- Inner wall of a camera crane's tapering box arm, about 1.2 m behind its tip. It keeps the thin-walled box square.
- The arm is welded from 3 mm aluminium sheet. At this station its inside is 156.6 mm wide and 287.9 mm high, and narrows slightly toward the tip.
- In a hard stop the head twists the arm with about 400 N m.
- A 12 mm cable passes through, 100 mm below the arm's axis, which lies 16 mm below the roof. It is threaded blind, from the arm's root.
- Two a year; mass here must be counterweighted more than twice over.

Twisted, a thin box tends to lean into a diamond. A ring welded to roof, floor and one side holds these square, and the second side closes against it. A full wall would add mass and block the cable. The twist puts 400 N m / (2 × 157 × 288 mm) = 4.4 N/mm of shear in the walls, so 3 mm 6061 like the arm's own sheet is plenty, and welds to it without burning through.

The outline is 156.4 × 287.5 mm, a few tenths under the space. It slides in before the second side closes the box, and the welds still bridge the gap. The 6 mm corners clear the seams.

A rim 25 mm wide stays. The opening, about 106 × 237 mm with 30 mm corners, is large enough to thread the cable without seeing it. It is laser-cut. Both edges of the opening are then deburred and broken by about 0.3 mm, before the ring is welded in, because the cable is dragged across them unseen and a raw edge could cut its jacket.

The part in build123d (millimetres):

```python
"""Tip bulkhead."""

from build123d import *

ARM_L = 4200
HUB_FRONT = 545
ARM_Z = (-330, 36)
FLANGE_T = 15
EXT_L = 800
ARM_ROOT = HUB_FRONT + EXT_L + FLANGE_T
ARM_T, ARM_INSET = 3, 3
ARM_Y, ARM_TIP_Y = 95, 72
ARM_TOP_END = (4090, 14)
ARM_BOTTOM_END = (3870, -252)
BULKHEAD_X = (2200, 3050, 4080)


def mirrored(edge):
    """A closed outline from its right-hand edge."""
    return [*edge, *[(-x, y) for x, y in reversed(edge)]]


def outline(points, radius=0):
    with BuildSketch(mode=Mode.PRIVATE) as sketch:
        Polygon(*points, align=None)
        if radius:
            fillet(sketch.vertices(), radius)
    return sketch.sketch


def between(a, b, x):
    """The height at x on the line from a to b."""
    return a[1] + (b[1] - a[1]) * (x - a[0]) / (b[0] - a[0])


ARM_TOP, ARM_BOTTOM = ((ARM_ROOT, ARM_Z[1]), ARM_TOP_END), ((ARM_ROOT, ARM_Z[0]), ARM_BOTTOM_END)


def arm_inside(x):
    """Half the width between the arm's sides."""
    return between((ARM_ROOT, ARM_Y), (ARM_L, ARM_TIP_Y), x) - ARM_T - 0.1


x = BULKHEAD_X[1]

inset = ARM_INSET + ARM_T + 0.2
low, high, half = between(*ARM_BOTTOM, x) + inset, between(*ARM_TOP, x) - inset, arm_inside(x + ARM_T)
with BuildPart() as wall:
    with BuildSketch():
        add(outline(mirrored([(half, low), (half, high)]), 6))
        add(outline(mirrored([(half - 25, low + 25), (half - 25, high - 25)]), 30), mode=Mode.SUBTRACT)
    extrude(amount=ARM_T)

result = wall.part
```
